Background: in a servo drive, a power board faces the earthed floor of an aluminium heat sink, and two resistor wires run loose between them. A barrier on the floor must keep live parts from touching it.

Positions (y, z) in mm, from the drive's front and bottom:
- floor from about y 93 (y 95.4 between z 20 and 61) to a rear plate at y 147.4, and from z 0.4 to 165.6; live parts stand over it only between z 35 and 143;
- raised cooling pads, their corners rounded to 2 mm, that stay bare: 46 x 21 at (120, 48.8); 9 x 9 at (116, 72); 19 x 22 at (117, 93); 47 x 26 at (121, 130);
- screw bosses, 6.9 across at the foot: (140, 84), and at z 10 and 157;
- voltage up to 380 V while braking;
- floor up to 95 °C, flame-retardant;
- the low pads stand only 3 mm above the floor and must stay proud.

Needed: 20,000 a year.

Flat film, cut with a rule die, is enough. Polycarbonate V0 stays stiff at 95 °C and does not feed a flame.

At 0.5 mm it has ample dielectric strength for 380 V, lies flat when glued down, and leaves the low pads 2.5 mm proud.

The sheet covers y 93 to 147.0 and z 17 to 150, which takes in all that is live over the floor. Between z 20 and 61 its front edge overhangs the floor by 2.4 mm, which does no harm. It thus ends before the bosses at z 10 and 157, and needs only one round hole, 7.6 mm across, for the boss at (140, 84). Each pad has its own window with 0.2 mm of clearance a side; the pads then locate the sheet while the glue takes hold. The narrowest strip, between the largest pad and the rear edge, is 2.3 mm wide. Window corners are rounded to 1.5 mm so that the strips do not tear.

The rear edge stops 0.4 mm short of the rear plate at y 147.4. With no gap, a sheet cut slightly large would ride up on the plate instead of lying flat. The windows let the sheet shift 0.2 mm toward the plate, which leaves 0.2 mm for the tolerances of die and casting. The strip of floor left bare is too narrow for a wire to reach into.

CAD program (FreeCAD, mm):

```python
"""Insulating sheet. x and y here are the drive's y and z; z = 0 faces the power board, and the top face is glued to the floor."""

import FreeCAD as App
import Part
from FreeCAD import Vector

PLATE_Y = 147.4
PLATE_GAP = 0.4  # keeps a sheet cut slightly large off the rear plate
BOARD_SCREWS = [(102, 10), (140, 10), (102, 157), (140, 157), (140, 84)]
SINK_BOSS_D = 6
SHEET_T = 0.5
MODULE_AT = (120, 48.8)
SENSOR_AT = (116, 72)
BRIDGE_AT = (117, 93)
RESISTOR_AT = (121, 130)


def panel(u0, u1, v0, v1, radius):
    box = Part.makeBox(u1 - u0, v1 - v0, SHEET_T, Vector(u0, v0, 0))
    corners = [e for e in box.Edges if e.BoundBox.ZLength > SHEET_T / 2]
    return box.makeFillet(radius, corners)


PADS = [(MODULE_AT, (46, 21)), (SENSOR_AT, (9, 9)), (BRIDGE_AT, (19, 22)), (RESISTOR_AT, (47, 26))]  # centre and size

part = panel(93, PLATE_Y - PLATE_GAP, 17, 150, radius=2)
for (x, y), (length, width) in PADS:
    u, v = (length + 0.4) / 2, (width + 0.4) / 2
    part = part.cut(panel(x - u, x + u, y - v, y + v, radius=1.5))
part = part.cut(Part.makeCylinder(SINK_BOSS_D / 2 + 0.8, SHEET_T, Vector(*BOARD_SCREWS[-1], 0)))

result = part
Part.show(result)
```
